- Puts a pressure and temperature sensor into a 1 in copper return line.
- Datum: the point where the pipe's axis meets the sensor's axis, at right angles.
- Pipes: one from each side, 28.6 mm outside and 26.0 mm bore, each soldered 23 mm deep.
- Sensor: G1/8 thread 6.5 mm long, sealing on a flat face 14 mm across. Its 5 mm tip reaches 20 mm past that face and should stand near the middle of the flow.
- Drinking water up to 80 C; 15 bar at test.
- Quantity: 800 a year.

A sand casting in CC754S brass, made round a core, gives the pipe run and the sensor's boss in one piece. The cups are then bored, and the boss is faced and tapped. CC754S contains lead, so a lead-free grade must replace it before it carries drinking water.

The boss's face is 22 mm from the pipe's axis, which puts the sensor's tip 2 mm from the centre. It is 18 mm across, enough for the 14 mm seal, and has 9 mm of depth for the 6.5 mm thread.

Between the two cup stops is a 10 mm land. The port, 9.7 mm across, just fits there, so the pipe ends don't cover it. Overall length is 56 mm.

The cup walls are 2.65 mm thick: 1.5 × 31.4 / (2 × 2.65) = 9 MPa at test.

CAD program (CadQuery, mm):

```python
"""Sensor tee."""

import cadquery as cq

TUBE, WALL, CUP, CUP_OD = 28.6, 1.3, 23, 34
SOLDER_PLAY = 0.1
DRAFT = 1.5
SENSOR_TEE_HALF, SENSOR_TEE_BOSS, SENSOR_BOSS_D = 28, 22, 18
G18 = 9.73


def tee_casting():
    body = cq.Workplane("XY").circle(CUP_OD / 2).extrude(SENSOR_TEE_HALF, both=True)
    boss = (
        cq.Workplane("ZX", origin=(0, -SENSOR_TEE_BOSS, 0))
        .circle(SENSOR_BOSS_D / 2)
        .extrude(SENSOR_TEE_BOSS, taper=-2 * DRAFT)
    )
    # the only edge that is neither straight nor round is where the boss meets the body
    return body.union(boss).edges("not(%LINE or %CIRCLE)").fillet(2)


bore = cq.Workplane("XY").circle(TUBE / 2 - WALL).extrude(SENSOR_TEE_HALF, both=True)
tee = tee_casting().cut(bore)
for end in (-1, 1):
    cup = (
        cq.Workplane("XY", origin=(0, 0, end * (SENSOR_TEE_HALF - CUP)))
        .circle((TUBE + SOLDER_PLAY) / 2)
        .extrude(end * CUP)
    )
    tee = tee.cut(cup)
tee = tee.cut(cq.Workplane("XZ").circle(G18 / 2).extrude(SENSOR_TEE_BOSS))

result = tee
```
